- A hollow shaft in a reducer must have 0.03 mm of end float, on every unit. This part takes up whatever gap is left.
- It lies between the outer ring of a 45 x 58 x 7 ball bearing and a shoulder in an aluminium cover.
- The seat is 58 mm in bore, relieved to 58.5 mm over the last 1 mm before the shoulder. The shoulder begins at 50 mm diameter.
- The bearing's inner ring, 49.2 mm across its land, turns at up to 4,800 rpm and must not be touched. The outer ring's face begins at 53.8 mm.
- The gap, less the float, is 0.7 mm nominally. With narrow bearings it grows to about 1 mm.
- Thrust is about 209 N, in grease.
- Yearly need: 3,000, each matched to its unit.

Gaps differ from unit to unit, so thickness is the last thing made. The blank is laser cut from 1.2 mm hard strip, thicker than the widest expected gap. It is tumbled to remove burrs, then ground on both faces to the gauged size, 0.7 mm at nominal. One blank serves every unit, without a stock of graded washers.

The outside is 57.8 mm, 0.1 mm clear of the seat all round, so it drops in. The relief leaves no corner radius under its edge, so it lies flat. The 53 mm bore backs the whole face of the bearing's outer ring, yet stays 1.9 mm away from the turning inner ring, and still 1.55 mm if the shim slides over in the relief.

Spring steel strip is already hard and flat. Under 209 N spread round the ring it won't creep or bed in, so the float stays as set.

CAD program (build123d, mm):

```python
"""Shim. Sets the shaft's end float, behind the small bearing's outer ring."""

from build123d import *

SHIM_D, SHIM_BORE, SHIM_T = 57.8, 53, 0.7

with BuildPart() as shim:
    with BuildSketch():
        Circle(SHIM_D / 2)
        Circle(SHIM_BORE / 2, mode=Mode.SUBTRACT)
    extrude(amount=SHIM_T)

result = shim.part
```
